Eight of these axles carry the guide rollers of a stacker's mast, 2400 a year. Each is welded to a steel face that has a 13 mm hole, 7 deep at the least. The roller has a 45 mm bore, is 18 wide, and its inner ring is 62 in diameter. It runs between track flanges that begin 10 from the steel face; the track's web lies 33 from that face. The roller presses with up to 9.5 kN and is kept by a standard 45 x 1.75 shaft circlip. Inside the axle sits a round holder of 34.95 diameter for a side roller. It rests on up to 2.5 of shims, pushes back with 1.9 kN, and is kept from turning by a 4 mm pin 10 off centre.

Two rollers have to share one spot, so the axle is a cup: the main roller outside, the side roller's holder in a 35 mm bore. That leaves a 5 mm wall. With 9.5 kN acting 9 mm beyond the collar, bending is only 15 MPa, so the hollow costs nothing that matters.

I turn it from S355 bar, which welds well. A 12.8 mm spigot, 6 long, centres it in the hole for welding. The 56 mm collar is 9 high. It sets the roller at 9 to 27 from the face, nearly all of it on the flanges, and touches only the inner ring. The circlip groove follows at 27. The stub ends at 31, 2 short of the web. A 3 mm floor carries the holder, and a 4 mm hole through it takes the pin.

CAD program (CadQuery, mm):

```python
"""Roller stub. The main roller sits on it, and the side roller's cradle in it."""

import cadquery as cq

ROLLER_BORE = 45
ROLLER_WIDE = 18
STUB_SPIGOT = 12.8
STUB_SPIGOT_LONG = 6
STUB_COLLAR = 56
STUB_STAND = 9
STUB_LONG, STUB_BORE, STUB_FLOOR, ROLLER_CLIP_T = 31, 35, 3, 1.75
CRADLE_PIN = (4, 10)
CRADLE_PIN_X = 10
CLIP_GROOVE = {20: 19, 25: 23.9, 45: 42.5}


def turned(profile):
    """Revolves (radius, z) about z."""
    return cq.Workplane("XZ").polyline(profile).close().revolve(360, (0, 0), (0, 1))


r, bore, spigot, root, clip = ROLLER_BORE / 2, STUB_BORE / 2, STUB_SPIGOT / 2, CLIP_GROOVE[ROLLER_BORE] / 2, STUB_STAND + ROLLER_WIDE
slot = clip + ROLLER_CLIP_T + 0.1
stub = turned([(0, -STUB_SPIGOT_LONG), (spigot - 1, -STUB_SPIGOT_LONG), (spigot, 1 - STUB_SPIGOT_LONG), (spigot, 0), (STUB_COLLAR / 2, 0), (STUB_COLLAR / 2, STUB_STAND),
               (r, STUB_STAND), (r, clip), (root, clip), (root, slot), (r, slot), (r, STUB_LONG - 0.5), (r - 0.5, STUB_LONG),
               (bore + 0.5, STUB_LONG), (bore, STUB_LONG - 0.5), (bore, STUB_FLOOR), (0, STUB_FLOOR)])
stub = stub.cut(cq.Workplane("XY").center(CRADLE_PIN_X, 0).circle(CRADLE_PIN[0] / 2).extrude(STUB_FLOOR))

result = stub
```
